Please design the cover that closes the lower eye of a robot's swinging link, keeping grease in and splashes out (IP54). The eye's end face is a flat ring, Ø104 outside and Ø81.6 inside, in cast iron; a 0.8 mm lead-in there opens the eye's Ø80 bore. A 1 mm rubber gasket, Ø82 inside and squeezed to 0.8, goes on it. Inside, the head of the pin and its screw end 2 mm below that face, and they turn against the link. The bearings are held by other parts, so the cover carries no thrust. It comes off whenever the pin is drawn. We need 600 a year.

With no thrust to carry and 2.8 mm of air over the pin's head once the gasket is in, the cover can be a plain flat disc. I laser-cut it from 5 mm S235, then tumble and paint it.

It is Ø104, flush with the eye, so no edge stands out from the swinging link. The screws must fit in a ring only 11 mm wide, so they are M5 and sit on Ø92, midway between the eye's bore and its outside. Their 5.5 mm holes leave just over 3 mm to the outside but only 2.25 mm to the gasket's bore, so the gasket's land is narrow.

There are ten of them, 28 mm apart, and the 5 mm plate stays flat over that distance, so the gasket is pressed evenly. There is no spigot: the screws locate the disc well enough, as nothing runs in it.

The part in CadQuery (millimetres):

```python
"""Link cap."""

import cadquery as cq

CLEAR = 5.5  # M5
EYE = 104
EYE_CIRCLE = 92
CAP_THICK = 5

result = (
    cq.Workplane("XY")
    .circle(EYE / 2)
    .extrude(CAP_THICK)
    .faces(">Z")
    .workplane(origin=(0, 0, CAP_THICK))
    .polarArray(EYE_CIRCLE / 2, 0, 360, 10)
    .hole(CLEAR)
)
```
